A ball conveyor needs three short links that each hold two pins 32 mm apart. Two of them carry the upper end of a chute above its turntable, one on each side; the third ties a guide rail to a strut. The pins are 4.95 mm friction pins with 6 mm collars, made for 4.9 mm holes. Each link lies in a layer 8 mm thick between other elements. On the chute, a neighbour with a round end of 3.7 mm radius is centred 8 mm from the lower pin, and the turntable's flat top lies 4 mm below that pin's centre. The worst load is about 30 N along the link, when a hand pushes on the rail's tip. The owner rebuilds his modules and wants to hang other parts on the link at 8 mm pitch. It is used indoors, and three are needed, once.

Two pins and a straight pull ask for a plain bar. The neighbour leaves 8 − 3.7 = 4.3 mm beside the lower pin, and the turntable leaves 4 mm below it, so the ends get a radius of 3.7 mm, which clears the turntable by 0.3 mm, and the bar is 7.4 mm wide. A thickness of 7.8 mm leaves 0.2 mm in the layer.

Five holes at 8 mm put the end ones 32 mm apart, and the three between them serve later rebuilding. Each hole is counterbored 6.2 x 0.8 mm from both faces for the pins' collars and lips.

The weakest section, through a hole, is about 17 mm². A pull of 30 N gives 1.8 MPa, which is little for PA12.

Three pieces don't pay for a mould, so they are printed flat in nylon powder and the holes are reamed to 4.9 mm. The pockets between holes are 1.5 mm deep, shallow enough to brush the powder out.

CAD program (build123d, mm):

```python
"""Beam 5."""

import math
from functools import cache
from itertools import pairwise
from build123d import *

M = 8  # module: pitch of holes and studs
PLAY = 0.2  # between neighbouring elements
BEAM_W = 7.4
BEAM_T = M - PLAY
HOLE_D = 4.9  # system pin hole
GRIP_D = 4.7  # a round hole that grips the ribs of a system axle
CBORE_D, CBORE_H = 6.2, 0.8  # takes a pin's collar or lip
LEAD_IN = 0.3
HOLE_LEAD_IN = 0.5  # depth of the chamfer at a pin hole's mouth
SLEEVE_D = 6.9  # wall that the cores leave round a hole
CORE_W, CORE_DEPTH = 5.0, 1.5  # shallow, so that the powder brushes out


def polar(radius, angle, centre=(0, 0)):
    return (centre[0] + radius * math.cos(math.radians(angle)), centre[1] + radius * math.sin(math.radians(angle)))


def heading(start, end):
    return math.degrees(math.atan2(end[1] - start[1], end[0] - start[0]))


def row(count, angle=0, start=(0, 0)):
    """Centres of a straight row of holes."""
    return [polar(k * M, angle, start) for k in range(count)]


def facing_down(z):
    return Plane(origin=(0, 0, z), x_dir=(1, 0, 0), z_dir=(0, 0, -1))


def turned(profile):
    """A solid of revolution about z from (radius, z) points."""
    with BuildPart() as solid:
        with BuildSketch(Plane.XZ):
            with BuildLine():
                Polyline(*profile, close=True)
            make_face()
        revolve(axis=Axis.Z)
    return solid.part


@cache
def pin_hole(length=BEAM_T, d=HOLE_D):
    """The room of a pin hole about z = 0, counterbored and chamfered from both faces."""
    half, floor = length / 2, length / 2 - CBORE_H
    side = [(0, half), (CBORE_D / 2, half), (CBORE_D / 2, floor), (d / 2 + LEAD_IN, floor), (d / 2, floor - HOLE_LEAD_IN)]
    return turned(side + [(r, -z) for r, z in reversed(side)])


@cache
def grip_hole(length=BEAM_T):
    """The room of a hole about z = 0 that grips an axle, chamfered at both mouths."""
    side = [(0, length / 2), (GRIP_D / 2 + LEAD_IN, length / 2), (GRIP_D / 2, length / 2 - LEAD_IN)]
    return turned(side + [(r, -z) for r, z in reversed(side)])


@cache
def beam_cores():
    """The two waisted pockets between neighbouring holes, one from each face; at the face they open into the counterbores."""
    with BuildPart() as cores:
        with BuildSketch(facing_down(BEAM_T / 2)):
            Rectangle(M - HOLE_D + 2 * LEAD_IN, CORE_W)
        extrude(amount=CBORE_H)
        with BuildSketch(facing_down(BEAM_T / 2 - CBORE_H)):
            Rectangle(M / 2, CORE_W)
            with Locations((-M / 2, 0), (M / 2, 0)):
                Circle(SLEEVE_D / 2, mode=Mode.SUBTRACT)
        extrude(amount=CORE_DEPTH - CBORE_H)
        mirror(about=Plane.XY)
    return cores.part


def holes_of(legs):
    return legs[0] + [hole for leg in legs[1:] for hole in leg[1:]]


def beam_outline(*legs):
    with BuildSketch() as outline:
        for leg in legs:
            with Locations((Vector(leg[0]) + Vector(leg[-1])) / 2):
                SlotCenterToCenter(math.dist(leg[0], leg[-1]), BEAM_W, rotation=heading(leg[0], leg[-1]))
    return outline.sketch


def beam(*legs, grips=(), plain=(), thick=BEAM_T, d=HOLE_D):
    """A studless beam through rows of holes along z; grips: the holes that hold an axle; plain: places that stay solid."""
    pin_holes = [hole for hole in holes_of(legs) if hole not in (*grips, *plain)]
    cores = [Location((Vector(a) + Vector(b)) / 2, heading(a, b)) for leg in legs for a, b in pairwise(leg) if a in pin_holes and b in pin_holes]
    with BuildPart() as part:
        extrude(beam_outline(*legs), amount=thick / 2, both=True)
        with Locations(*pin_holes):
            add(pin_hole(thick, d), mode=Mode.SUBTRACT)
        for hole in grips:
            with Locations(hole):
                add(grip_hole(thick), mode=Mode.SUBTRACT)
        if cores and thick == BEAM_T:
            with Locations(*cores):
                add(beam_cores(), mode=Mode.SUBTRACT)
    return part.part


result = beam(row(5))
```
